The soft lower grip of a pair of snips needs a stiff inside that locks on to the steel handle. Datum: handle pivot, centre plane; x back, y outward.

- It slides on from behind, along a line 4° from x toward y.
- The handle's tang is a U channel, 13.2 mm wide at x = 77 and 11.2 mm at its end, x = 171. Its back rises from y = 20.7 to 25.6; its inner edges run through (71, 7), (112, 13.7) and (171, 18.5).
- Each inner edge has three barbs, 0.6 mm high, 3 mm long and 1.6 mm thick, 12, 22 and 32 mm behind (71, 7), steep in front. Pull-off: at least 150 N.
- Rubber is moulded over it, 21 mm thick overall, with a finger guard up to y = 41.5 near x = 94 that must not fold.
- The grip's front plane passes through (69, 13), its normal 32° from x.
- The tool hangs by this part from a 4 mm hook, near the rear end, inside y = 13.
- 50,000 a year.

PP is stiff enough to carry the rubber and gives enough to snap over barbs. It is injection moulded in one piece, with a side core for the pocket.

The sleeve has 1.5 mm walls, thickening to 2.5 mm at the sides toward the rear, and a 2.4 mm end wall, thinning to 1.9 mm toward the tang's back. Its pocket follows the tang's taper, 0.05 mm tight on each side, so it grips only in the last 15 mm. Windows 4 mm long take the barbs. In a pocket that stops at x = 171, the tang's end meets the end wall just as the barbs reach the windows' front edges: there is no overtravel, and a core moulded a few tenths short won't latch. So the pocket goes 0.6 mm deeper, to x = 171.6; the windows, 1 mm longer than the barbs, leave room for that. Six barbs bear on 6 × 0.6 × 1.6 ≈ 5.8 mm²; at 30 MPa that holds about 170 N, to be proved by a pull test. The rubber fills the windows and keys into them, and the barbs press into it.

A fin 4.4 mm thick reaches y = 35 inside the guard and keeps it from folding. The hanging eye is a 4 mm thick lug with a 4.5 mm hole at (168, 10.5), clear of the rubber.

The model, in CadQuery:

```python
"""Finger core."""

import math
import cadquery as cq

SHEET_T = 1.6
CHANNEL_W = 10
BEND_R = 3.2
HANDLE_W = CHANNEL_W + 2 * SHEET_T
BACK_START, BACK_FALL = (28, 25.1), 7.5
KNEE_X, KNEE_R, TANG_RISE, TANG_END = 66, 120, 3, 171
TANG_AXIS, TANG_TAPER = 4, 0.6  # the way that the grip goes on, and how the tang's cheeks close in toward its end
CHEEK_EDGE = (1.5, -6.9), (71, 7), (112, 13.7), (TANG_END, 18.5)  # inside the grip
BARBS = 3
BARB_FROM = 12
BARB_PITCH = 10
WINDOW_L, WINDOW_Z = 4, 4.5  # a window for a barb, across the core's corner; the rubber fills it
CORE_T, CORE_FLOOR, CORE_R, CORE_DRAFT = 1.5, 3, 2, 1  # the core's wall, end wall with the overtravel, and edges
FIN_T, FIN_DRAFT, FIN_SKIN = 4.4, 10, 1.3  # its fin in the guard
GRIP_DRAFT = 2
COLLAR_AT = (69, 13)
COLLAR_SLANT = 32
FINGER_GUARD = [(19, 80, 110, 7.6), (23.5, 84.5, 107, 6.8), (27, 88.5, 102.5, 5.8), (31, 90.2, 98.8, 5),
                (35, 90.8, 97.2, 4.2), (39.5, 91.5, 95.6, 3.3), (41.5, 92.6, 94.4, 1.8)]
EYE_AT, EYE_R, EYE_HOLE, EYE_T = (168, 10.5), 6, 4.5, 4
GRIP_SQUEEZE = 0.05  # the pocket is so much under the tang on each side
OVERTRAVEL = 0.6  # the pocket runs so far past the tang's end, so that the barbs can snap into their windows


def tan(degrees):
    return math.tan(math.radians(degrees))


def polar(length, degrees):
    angle = math.radians(degrees)
    return cq.Vector(length * math.cos(angle), length * math.sin(angle))


def channel(inset, depth=45, taper=TANG_TAPER):
    """All that the handle's back and cheeks enclose, inset from their outside. Behind the knee it tapers."""
    knee = cq.Vector(KNEE_X, BACK_START[1] - (KNEE_X - BACK_START[0]) * tan(BACK_FALL))
    bend = KNEE_R * tan((BACK_FALL + TANG_RISE) / 2)
    start, bend_start = knee - polar(90, -BACK_FALL), knee - polar(bend, -BACK_FALL)
    bend_end, end = knee + polar(bend, TANG_RISE), knee + polar(120, TANG_RISE)

    def section(at, direction, width):
        w, r = width / 2 - inset, BEND_R + SHEET_T - inset
        return (
            cq.Workplane(cq.Plane(origin=at, xDir=(0, 0, 1), normal=polar(1, direction)))
            .moveTo(-w, depth)
            .lineTo(-w, inset + r)
            .tangentArcPoint((r, -r))
            .lineTo(w - r, inset)
            .tangentArcPoint((r, r))
            .lineTo(w, depth)
            .close()
        )

    front = (
        cq.Workplane("XY")
        .moveTo(start.x, start.y)
        .lineTo(bend_start.x, bend_start.y)
        .tangentArcPoint((bend_end.x, bend_end.y), relative=False)
        .wire()
    )
    end_width = HANDLE_W - 2 * (end - bend_end).Length * tan(taper)
    tang = cq.Solid.makeLoft(
        [section(bend_end, TANG_RISE, HANDLE_W).val(), section(end, TANG_RISE, end_width).val()], True
    )
    return section(start, -BACK_FALL, HANDLE_W).sweep(front, transition="transformed").union(cq.Workplane(obj=tang))


MOUTH = cq.Plane(origin=(*COLLAR_AT, 0), xDir=polar(1, 90 + COLLAR_SLANT), normal=polar(1, COLLAR_SLANT))
CORE_END = cq.Vector(CHEEK_EDGE[-1]) + polar(CORE_FLOOR, TANG_AXIS) + polar(CORE_T, TANG_AXIS - 90)


def pocket():
    end = TANG_END + OVERTRAVEL
    cheek = (
        cq.Workplane("XY", origin=(0, GRIP_SQUEEZE, 0))
        .polyline([*CHEEK_EDGE, (end, CHEEK_EDGE[-1][1]), (end, 40), (CHEEK_EDGE[0][0], 40)])
        .close()
        .extrude(HANDLE_W, both=True)
    )
    return channel(GRIP_SQUEEZE).intersect(cheek)


def windows():
    """Openings for the barbs, which stand along the tang's edge."""
    (x0, y0), (x1, y1) = CHEEK_EDGE[1:3]
    edge = cq.Plane(origin=(x0, y0, WINDOW_Z), xDir=(x1 - x0, y1 - y0, 0), normal=(0, 0, 1))
    height, width = 5, 3.5
    spread = 2 * height * tan(CORE_DRAFT)
    return [
        cq.Workplane(edge)
        .center(BARB_FROM + k * BARB_PITCH + WINDOW_L / 2, -1.25)
        .rect(WINDOW_L, width)
        .workplane(offset=height)
        .rect(WINDOW_L + spread, width + spread)
        .loft()
        for k in range(BARBS)
    ]


# A wall round the tang
rim, fin = [(x, y - CORE_T) for x, y in CHEEK_EDGE[:-1]], FINGER_GUARD[:-2]
sleeve = (
    cq.Workplane("XY")
    .polyline([*rim, CORE_END, CORE_END + polar(25, 90 + TANG_AXIS), (rim[0][0], 40)])
    .close()
    .extrude(HANDLE_W / 2 + CORE_T, taper=CORE_DRAFT)
    .faces(">Z")
    .edges()
    .fillet(CORE_R)
    .intersect(channel(-CORE_T, taper=0))
)

# A fin for the guard
sleeve = sleeve.union(
    cq.Workplane("XY")
    .polyline(
        [(rear - FIN_SKIN, y) for y, _, rear, _ in fin]
        + [(front + FIN_SKIN, y) for y, front, *_ in fin[::-1]]
    )
    .close()
    .extrude(FIN_T / 2, taper=FIN_DRAFT)
)

# Windows for the barbs
for window in windows():
    sleeve = sleeve.cut(window)

# Hanging eye
eye = (
    cq.Workplane("XY", origin=(EYE_AT[0], EYE_AT[1] + 1.5, 0))
    .slot2D(3 + 2 * EYE_R, 2 * EYE_R, 90)
    .extrude(EYE_T / 2, taper=GRIP_DRAFT)
)
eye_hole = (
    cq.Workplane("XY", origin=(*EYE_AT, 0))
    .circle(EYE_HOLE / 2)
    .workplane(offset=EYE_T / 2)
    .circle(EYE_HOLE / 2 + EYE_T / 2 * tan(GRIP_DRAFT))
    .loft()
)
sleeve = sleeve.union(eye.cut(eye_hole))

# Both halves, cut off at the mouth and hollowed for the tang
result = (
    sleeve.mirror("XY", union=True)
    .intersect(cq.Workplane(MOUTH).rect(200, 200).extrude(200))
    .cut(pocket())
)
```
